Behind a robot's elbow a motor and several plugs stick out and need enclosing. The datum is the forearm's axis where it meets the elbow's flat rear face.

- The face is a rounded square, 62 mm to each side, 52 mm up and 60 mm down.
- M4 threads: 28 mm to each side at 44 mm up, and 54 mm to each side at 10 mm down.
- The motor is 40 mm square, its axis 33.6 mm below the datum, and it reaches 84 mm back. Its socket stands out to 29.4 mm on one side, from 64 to 78 mm back.
- Above it, cable bends reach 63 mm back at 13 mm up.
- A gasket, 0.85 mm when tightened, lies under the rim.
- Coolant, chips and knocks.
- 800 a year; removable with a hex key.

Only the lower part has to be deep, because the motor lies there. So the cover is 90 mm long, and its top slopes from 52 mm above the axis at the rim to 12 mm at the end, while its underside stays nearly level. The sides draw in from 62 to 34 mm, still outside the motor's socket. With a 2.5 mm end wall and the gasket, about 4 mm is left behind the motor.

That shape suits injection moulding in ABS. The top and sides taper freely, and the underside rises 2 mm over the 90, about 1.3°, which lets it leave the mould.

Four M4 screws sit on 3 mm pads in grooves that run out through the top and the sides. The mould therefore needs no slides, and a key reaches each head from behind. Inside corners have a 1.25 mm radius against cracking.

CAD program (build123d, mm):

```python
"""Elbow cover. The origin is on the forearm's axis in the plane of the rim, 0.85 mm (the gasket) behind the datum; y points up and z back."""

import math
from bisect import bisect
from collections import defaultdict
from functools import cache
from itertools import accumulate
from build123d import *

CLEAR = {3: 3.4, 4: 4.5, 5: 5.5, 6: 6.6, 8: 9, 10: 11, 12: 14}
HEAD = {3: (5.5, 2.5), 4: (7, 3), 5: (8.5, 4), 6: (10, 5), 8: (13, 6), 10: (16, 8), 12: (18, 10)}  # ISO 4762, class 12.9: head, key
DRAFT = math.tan(math.radians(1.2))
SHELL, PAD, PAD_R = 2.5, 3, 1  # moulded covers: wall, floor under a screw head, and the round beside that head
ELBOW_COVER_ROWS = [(0, -60, 52, 62, 3.6), (25, -59.5, 49, 56, 3.7), (50, -59, 42, 47, 4), (72, -58.5, 30, 39, 4.4), (90, -58, 12, 34, 4.8)]
ELBOW_COVER_SCREWS = [(28, 44, 90), (-28, 44, 90), (54, -10, 0), (-54, -10, 180)]  # x, y, way of the groove


def corners_of(width, height, at=(0, 0)):
    return [(at[0] + i * width / 2, at[1] + j * height / 2) for i, j in ((1, 1), (-1, 1), (-1, -1), (1, -1))]


def oblong(width, height, radius, at=(0, 0)):
    return [(*corner, radius) for corner in corners_of(width, height, at)]


def outline(points):
    """A face through corners (x, y) or (x, y, radius)."""
    with BuildSketch() as sketch:
        with BuildLine():
            Polyline([p[:2] for p in points], close=True)
        make_face()
        for x, y, radius in (p for p in points if len(p) == 3):
            fillet(sketch.vertices().sort_by_distance((x, y, 0))[0], radius)
    return sketch.face()


def lofted(levels, plane=Plane.XY, ruled=True):
    """A solid through (height, corners) levels."""
    return plane.location * Solid.make_loft([Pos(0, 0, z) * outline(points).outer_wire() for z, points in levels], ruled)


def section(x, y0, y1, half, n, slope):
    """The outline at x: y0 to y1 along the middle plane, half to each side of it. n: 2 an ellipse, 6 nearly square."""
    y, wide, edges = (y0 + y1) / 2, (y1 - y0) / 2, []
    for high in (half, -half):
        lean = min(slope * half, 0.6 * wide)
        turns = [k * math.pi / 400 for k in range(401)]
        rise = [math.sin(t) ** (2 / n) if 0 < k < 400 else 0 for k, t in enumerate(turns)]
        fine = [(x, y + (wide - lean * r) * math.copysign(abs(math.cos(t)) ** (2 / n), math.cos(t)), high * r) for t, r in zip(turns, rise)]
        run = [0, *accumulate(map(math.dist, fine, fine[1:]))]
        spots = [(bisect(run, s := run[-1] * k / 16) - 1, s) for k in range(1, 16)]
        between = [Vector(fine[i]) + (Vector(fine[i + 1]) - Vector(fine[i])) * ((s - run[i]) / (run[i + 1] - run[i])) for i, s in spots]
        ways = [Vector(0, -lean, way * high).normalized() * (run[-1] / 16) for way in (1, -1)]
        edges.append(Edge.make_spline([Vector(fine[0]), *between, Vector(fine[-1])], ways, parameters=list(range(17)), scale=False))
    return Wire(edges)


def even(rows, step):
    """Rows at even steps, on curves that pass through the given ones and never overshoot them."""
    steps = [math.hypot(b[0] - a[0], max(abs(v - u) for u, v in zip(a[1:4], b[1:4]))) for a, b in zip(rows, rows[1:])]
    rates = [[(v - u) / h for u, v in zip(a, b)] for a, b, h in zip(rows, rows[1:], steps)]
    slopes = [rates[0], *([2 * p * q / (p + q) if p * q > 0 else 0 for p, q in zip(a, b)] for a, b in zip(rates, rates[1:])), rates[-1]]
    out, count = [], max(round(sum(steps) / step), 6)
    for i in range(count):
        s, k = i * sum(steps) / (count - 1), 0
        while k < len(steps) - 1 and s > steps[k]:
            s, k = s - steps[k], k + 1
        t, h = s / steps[k], steps[k]
        out.append([(1 + 2 * t) * (1 - t) ** 2 * a + t * (1 - t) ** 2 * h * p + t * t * (3 - 2 * t) * b + t * t * (t - 1) * h * q for a, b, p, q in zip(rows[k], rows[k + 1], slopes[k], slopes[k + 1])])
    return out


def body(rows, plane, draft=1.3 * DRAFT, step=11):
    """A smooth solid along the plane's x through rows (x, y0, y1, half, n); the plane is its middle."""
    rows = even(rows, step)
    near = [(rows[max(k - 1, 0)], rows[min(k + 1, len(rows) - 1)]) for k in range(len(rows))]
    steep = [min(math.hypot(1, max(abs(b[1] - a[1]), abs(b[2] - a[2])) / (b[0] - a[0])), 4) for a, b in near]
    return plane.location * Solid.make_loft([section(*row, draft * s) for row, s in zip(rows, steep)])


UPRIGHT = Plane((0, 0, 0), (0, 0, 1), (-1, 0, 0))


def sharp_edges(part, angle=20):
    """The edges whose two faces meet at more than this angle."""
    normals = defaultdict(list)
    for face in part.faces():
        for edge in face.edges():
            normals[edge].append(face.normal_at(edge @ 0.5))
    return [edge for edge, pair in normals.items() if pair[0].get_angle(pair[-1]) > angle]


def grooved(skin, room, screws, size, high, wall=SHELL, corner=SHELL / 2):
    """A cover's outside and inside, with the grooves and holes of its screws. Its inside corners are rounded."""
    def groove(x, y, way, r, low):
        levels = [(z, oblong(40 + 2 * w, 2 * w, w - 0.5, (20, 0))) for z, w in ((low, r + low * DRAFT), (high + 1, r + (high + 1) * DRAFT))]
        return Pos(x, y) * Rot(0, 0, way) * lofted(levels)
    r = HEAD[size][0] / 2 + PAD_R
    with BuildPart() as grooves:
        add([groove(*screw, r, PAD) for screw in screws])
        fillet(grooves.edges().group_by(Axis.Z)[0], PAD_R)
    with BuildPart() as outside:
        add(skin)
        add(grooves.part, mode=Mode.SUBTRACT)
        with Locations([screw[:2] for screw in screws]):
            Cylinder(CLEAR[size] / 2, 3 * PAD, mode=Mode.SUBTRACT)
    with BuildPart() as inside:
        add(room)
        add([groove(*screw, r + wall, -2) for screw in screws], mode=Mode.SUBTRACT)
        if corner:
            fillet([edge for edge in sharp_edges(inside.part) if edge.bounding_box().max.Z > 0], corner)
    return outside.part, inside.part


def shell(outside, inside):
    with BuildPart() as cover:
        add(outside)
        add(inside, mode=Mode.SUBTRACT)
    return cover.part


def elbow_cover_forms():
    first, *middle, last = ELBOW_COVER_ROWS
    inner = [(x, low + SHELL, high - SHELL - x / 90, half - SHELL - 0.1, n) for x, low, high, half, n in [(-1, *first[1:]), *middle, (last[0] - SHELL, last[1], last[2] + 2.5, last[3] + 0.5, last[4])]]
    return grooved(body(ELBOW_COVER_ROWS, UPRIGHT, 0, 14), body(inner, UPRIGHT, 0, 14), ELBOW_COVER_SCREWS, 4, last[0])


@cache
def make_elbow_cover():
    return shell(*elbow_cover_forms())


result = make_elbow_cover()
```
